A moulded control console overhangs the front of a shaker's floor plate. Two supports, one near each end, tie it down and hold it up when somebody leans on it.

For one support, with y rearward, z up from the bench, and x from the support's own centre:

1. Floor: top face at z 22.5. M4 screws come up through it at x 0, y 40 and 58.
2. Console: two bosses at x 0 end at (y 35, z 86) and (y 59, z 104), in a plane that rises 36° to the rear. They take 3.5 mm tapping screws driven from below.
3. Load: somebody leans with 150 N on the middle of the console, so 75 N on each support, square to that sloping plane and midway between the bosses.
4. A circuit board begins 21 mm to one side.
5. It is fitted to the console first, then lowered with it on to the floor.
6. 3,000 a year.

Two faces have to be joined, one level and one sloping at 36°, and a strip with two bends does that. I make it from 3 mm DC01, 30 mm wide, laser-cut, bent, tumbled and zinc-plated. At that width it stays 6 mm clear of the board.

The upright stands at y 22, in front of all the screws, and both flanges run rearward from it. The upper one is 54 mm long and meets the bosses 16 and 46 mm from its bend. The foot is 44 mm long.

The bend at the foot is the worst place. The load passes it at 63 mm, so 75 × 63 / (30 × 3² / 6) = 105 MPa, under the 140 MPa at which this soft steel may start to yield. With all 150 N over one support it reaches 210 MPa and may bend for good, a weak spot that I accept.

The foot carries self-clinching M4 nuts, because once the console is lowered nobody can hold a loose nut there. The upper holes are 3.9 mm, clear of the tapping screws.

The model, in build123d:

```python
"""Console stay."""

from math import copysign, cos, radians, sin, tan
from build123d import *

UP, DOWN, FRONT, REAR, LEFT, RIGHT = (0, 0, 1), (0, 0, -1), (0, -1, 0), (0, 1, 0), (-1, 0, 0), (1, 0, 0)
HANDS = (-1, 1)
UNDER = (Align.CENTER, Align.CENTER, Align.MAX)
CLINCH = {3: (4.2, 6.3, 1.5), 4: (5.4, 7.9, 2), 5: (6.4, 8.7, 2), 6: (8.7, 11, 4)}  # self-clinching nuts: shank, body, height
SHEET, BRACKET, PLATE, ARM = 1.5, 2, 3, 4
FLOOR = 18
SILL = 102
CREST_Y, CREST_Z, TOWER_DEEP, LEAN, ROOF_SLOPE = 507, 429, 100, 7.5, 14
BACK_Y = 649.5
LEG_X = 174
PAN_Z = FLOOR + SHEET
PAN_TOP, PORT_Y = PAN_Z + PLATE, BACK_Y - SHEET
FOOT_X = 168
FOOT_Y = (130, 620)
RIM = SILL + SHEET
WALL_Y = 536
LINER_X = 216.5
WALL_BACK = WALL_Y + SHEET
BOX_HEEL = 337
DUCT_HALF = 135
DUCT_DEEP = 55
EAR = 22
DUCT_Y = WALL_BACK + DUCT_DEEP / 2
FAN_DEEP = 25
FAN_HOLES = 50
FAN_X = 70
FAN_Z = 370
HEATER_Z = 258
CUT_OUT_HOLES = 30
SHIELD_Y = WALL_BACK + 5
UPSTAND_HIGH = 19
TONGUE_Y = WALL_BACK + DUCT_DEEP + 6
TABLE = 330
TABLE_Y = 283
TABLE_TOP = 154
CLAMP_HOLES = 180
THROW = 10
SHAFTS = [(0, 233), (-105, 365), (105, 365)]
MOTOR = (-150, SHAFTS[0][1])
HOOD_IN = 219.5
PIVOT_Y = 490
PIVOT_Z = 418
BAR_HIGH = 21
BAR_TOP = 430
BAR_SCREW_X = 183
ARM_INSET = 17
BALL_Z = (150, 347)
RIDGE = (69.5, 132.3)
SLOPE = 36
STAY_X, STAY_WIDE, STAY_Z, STAY_Y, STAY_BOSSES = 157, 30, -17, 22, (-25, -55)
RELAY_AT, SAFETY_AT, SAFETY_HOLES, INLET_AT = (60, 605, PAN_TOP), (110, 600, PAN_TOP), 60, (150, PORT_Y, 55)
EARTH_X = (182, 166, 150)
EARTH_Y = 572


def at(point, way=UP, x=None):
    """A place whose z axis points along way."""
    return Plane(point, x_dir=x, z_dir=way).location


def tower_y(z):
    return CREST_Y - (CREST_Z - z) * tan(radians(LEAN))


def roof_z(y):
    return CREST_Z - (y - CREST_Y) * tan(radians(ROOF_SLOPE))


def square_of(centre, wide, deep):
    return [(centre[0] + i * wide / 2, centre[1] + j * deep / 2) for i in HANDS for j in HANDS]


def both(half):
    """A symmetric outline from its right half."""
    return [*half, *((-x, y) for x, y in reversed(half))]


def strut_ends(angle=0):
    """Both balls of a gas spring, in the plane x = 0, with the hood lifted by angle."""
    low, high = (Vector(0, tower_y(BALL_Z[1]) - ARM_INSET, z) for z in BALL_Z)
    pivot = Vector(0, PIVOT_Y, PIVOT_Z)
    return low, pivot + (high - pivot).rotate(Axis.X, -angle)


ROOF = Plane((0, CREST_Y, CREST_Z), RIGHT, (0, sin(radians(ROOF_SLOPE)), cos(radians(ROOF_SLOPE))))
TAIL = Vector(0, cos(radians(LEAN)), -sin(radians(LEAN)))
PANEL = Plane((0, *RIDGE), RIGHT, (0, -sin(radians(SLOPE)), cos(radians(SLOPE))))
STRUT_LOW, STRUT_HIGH = strut_ends()
TABLE_PLACE = Pos(THROW, TABLE_Y, TABLE_TOP)
FEET = [at((s * FOOT_X, y, PAN_Z)) for s in HANDS for y in FOOT_Y]
FOOT_SCREWS = [foot * Pos(0, 0, -7) * Rot(180, 0, 0) for foot in FEET]
SIDE_SCREWS = [at((s * 213, y, FLOOR), DOWN) for s in HANDS for y in (150, 340, 535)]
STAY_SCREWS = [at((s * STAY_X, STAY_Y + dy, PAN_Z), DOWN) for s in HANDS for dy in (18, 36)]
MOUNT_SCREWS = [at((*p, PAN_TOP + BRACKET)) for p in square_of(MOTOR, 34, 104)]
RELAY_SCREWS = [at((RELAY_AT[0], RELAY_AT[1] + s * 24, PAN_TOP + 3)) for s in HANDS]
SAFETY_SCREWS = [at((SAFETY_AT[0], SAFETY_AT[1] + s * SAFETY_HOLES / 2, PAN_TOP + 3)) for s in HANDS]
HOLDER_SCREWS = [TABLE_PLACE * Rot(0, 0, 90 * k) * at((TABLE / 2, s * CLAMP_HOLES / 2, -12), RIGHT) for k in range(4) for s in HANDS]
TRAY_SCREWS = [at((s * 210, y, RIM)) for s in HANDS for y in (135, 425)]
WALL_SCREWS = [at((s * 203, WALL_Y, z), FRONT) for s in HANDS for z in (155, 374)]
DUCT_SCREWS = [at((s * 146, WALL_Y, z), FRONT) for s in HANDS for z in (144, 254)]
BOX_SCREWS = [at((s * 146, WALL_Y - SHEET, z), FRONT) for s in HANDS for z in (346, 394)]
BOX_FLOOR_SCREWS = [at((s * 15, WALL_Y - SHEET, BOX_HEEL + 13), FRONT) for s in HANDS]
FANS = [at((s * FAN_X, WALL_BACK, FAN_Z), REAR, LEFT) for s in HANDS]
FAN_SCREWS = [fan * Pos(*p, FAN_DEEP) for fan in FANS for p in square_of((0, 0), FAN_HOLES, FAN_HOLES)]
HEATER, CUT_OUT = (at((DUCT_HALF, y, z), RIGHT, UP) for y, z in ((DUCT_Y, HEATER_Z), (DUCT_Y + 10, FAN_Z)))
CUT_OUT_SCREWS = [CUT_OUT * Pos(s * CUT_OUT_HOLES / 2, 0, 0.6) for s in HANDS]
SHIELD_SCREWS = [at((s * DUCT_HALF, SHIELD_Y + 9, HEATER_Z + dz), (s, 0, 0)) for s in HANDS for dz in (-15, 15)]
EARTHED = [*(("Pan-1", at((x, EARTH_Y, PAN_Z)), PLATE) for x in EARTH_X), ("Duct-1", at((DUCT_HALF + EAR / 2, WALL_BACK, 188), REAR), SHEET),
           ("Upstand-1", at((100, TONGUE_Y - SHEET, RIM + UPSTAND_HIGH / 2 + 1), REAR), SHEET), ("Rear cover-1", at((165, BACK_Y, 345), FRONT), SHEET)]
EARTH_LUGS = [stud * Pos(0, 0, t) for _, stud, t in EARTHED]
ROOF_SCREWS = [ROOF.location * Pos(s * 220, y) for s in HANDS for y in (25, 80)]
EAVES_SCREWS = [at((s * 120, BACK_Y, roof_z(BACK_Y) - 12), REAR) for s in HANDS]
BACK_SCREWS = [at(Vector(s * 211, tower_y(z) + TOWER_DEEP, z) + TAIL * SHEET, TAIL) for s in HANDS for z in (60, 220, 380)]
LEG_SCREWS = [at((s * (LEG_X + 9), BACK_Y, INLET_AT[2]), REAR) for s in HANDS]
BAR_SCREWS = [at((x, PIVOT_Y + 3, BAR_TOP)) for x in (-BAR_SCREW_X, BAR_SCREW_X, 0)]
LOW_STUDS, HIGH_STUDS = ([at(ball + (s * x, 0, 0), (-s, 0, 0)) for s in HANDS] for ball, x in ((STRUT_LOW, LINER_X), (STRUT_HIGH, HOOD_IN - ARM)))
CONSOLE_SCREWS = [PANEL.location * Pos(s * STAY_X, y, STAY_Z - PLATE) * Rot(180, 0, 0) for s in HANDS for y in STAY_BOSSES]
SIDES, LINERS, STAYS = ("Left side-1", "Right side-1"), ("Left liner-1", "Right liner-1"), ("Console stay-1", "Console stay-2")
CLINCHED = [
    (3, SIDES, TRAY_SCREWS + ROOF_SCREWS + BACK_SCREWS, 2 * SHEET), (3, ["Roof-1"], EAVES_SCREWS, 2 * SHEET), (3, ["Heat shield-1"], SHIELD_SCREWS, 2 * SHEET),
    (3, ["Inner wall-1"], FAN_SCREWS, FAN_DEEP + SHEET), (3, ["Inner wall-1"], BOX_FLOOR_SCREWS, 2 * SHEET),
    (3, ["Duct-1"], DUCT_SCREWS, 2 * SHEET), (3, ["Duct-1"], BOX_SCREWS, 3 * SHEET), (3, ["Duct-1"], CUT_OUT_SCREWS, 0.6 + SHEET),
    (4, ["Table-1"], HOLDER_SCREWS, PLATE), (4, STAYS, STAY_SCREWS, 2 * PLATE), (4, ["Roof-1"], BAR_SCREWS[2:], BAR_HIGH + SHEET),
    (4, ["Pan-1"], SIDE_SCREWS, SHEET + PLATE), (4, ["Pan-1"], MOUNT_SCREWS, BRACKET + PLATE), (4, ["Pan-1"], RELAY_SCREWS + SAFETY_SCREWS, 3 + PLATE), (5, ["Pan-1"], FOOT_SCREWS, 7 + PLATE),
    (4, LINERS, WALL_SCREWS, SHEET + PLATE), (4, LINERS, BAR_SCREWS[:2], BAR_HIGH + SHEET + PLATE), (6, LINERS, LOW_STUDS, PLATE),
    (4, ["Pan-1"], LEG_SCREWS, SHEET + PLATE),
]
NUTS = {d: [(sheets[-(screw.position.X > 0)], screw * Pos(0, 0, -t) * Rot(180, 0, 0)) for size, sheets, places, t in CLINCHED if size == d for screw in places] for d in CLINCH}


def holes(places, d, depth=12, sink=None, point=False):
    """Holes from each place inward, countersunk if sink is given."""
    with BuildPart(mode=Mode.PRIVATE) as drill:
        Cylinder(d / 2, depth, align=UNDER)
        if sink:
            Cone(0, sink / 2, sink / 2, align=UNDER)
        if point:
            with Locations((0, 0, -depth)):
                Cone(0, d / 2, 0.3 * d, align=UNDER)
    add([place * drill.part for place in places], mode=Mode.SUBTRACT)


def clinch_holes(sheet, own=Pos()):
    for d, nuts in NUTS.items():
        if places := [own * place for name, place in nuts if name == sheet]:
            holes(places, CLINCH[d][0], PLATE)
    if lugs := [own * lug for lug, (name, *_) in zip(EARTH_LUGS, EARTHED) if name == sheet]:
        holes(lugs, 4, PLATE)


def plate(plane, outline, t):
    with BuildPart() as sheet:
        with BuildSketch(plane):
            Polygon(*outline, align=None)
        extrude(amount=t, dir=plane.z_dir)
    return sheet.part


def flange(plane, a, b, t, *legs, wider=0):
    """Folds the edge a-b of a sheet that lies on plane, to the left of a-b, with an inside radius of t and a relief
    at each end. Each leg is (angle, length), measured between the sharp corners of the face on plane."""
    a, b = (plane.from_local_coords(p) for p in (a, b))
    along, long = (b - a).normalized(), (b - a).length
    backs = [t * (2 if angle > 0 else 1) * tan(radians(abs(angle) / 2)) for angle, _ in legs] + [0]
    edge = Plane((a + b) / 2 + plane.z_dir * t / 2, along, along.cross(plane.z_dir)).offset(-backs[0])
    extrude(Face.make_rect(long + 6 * t, t, edge), backs[0] + t, edge.z_dir, mode=Mode.SUBTRACT)
    for k, (angle, leg) in enumerate(legs):
        centre = Pos(0, copysign(1.5 * t, angle))
        revolve(Face.make_rect(long, t, edge), Axis((edge.location * centre).position, along * -copysign(1, angle)), abs(angle))
        edge = Plane(edge.location * centre * Rot(-angle, 0, 0) * centre.inverse())
        flat = leg - backs[k] - backs[k + 1]
        extrude(Face.make_rect(long + 2 * wider, t, edge), flat, edge.z_dir)
        edge = edge.offset(flat)


plane, top = Plane((0, STAY_Y, 0), LEFT, REAR), PANEL.offset(STAY_Z).intersect(Axis((0, STAY_Y, 0), UP)).Z
half = STAY_WIDE / 2
with BuildPart() as stay:
    add(plate(plane, both([(half, PAN_TOP), (half, top)]), PLATE))
    flange(plane, (half, top), (-half, top), PLATE, (90 - SLOPE, 54))
    flange(plane, (-half, PAN_TOP), (half, PAN_TOP), PLATE, (90, 44))
    clinch_holes("Console stay-2", Pos(-STAY_X, 0))
    holes([Pos(-STAY_X, 0) * screw for screw in CONSOLE_SCREWS], 3.9)

result = stay.part
```
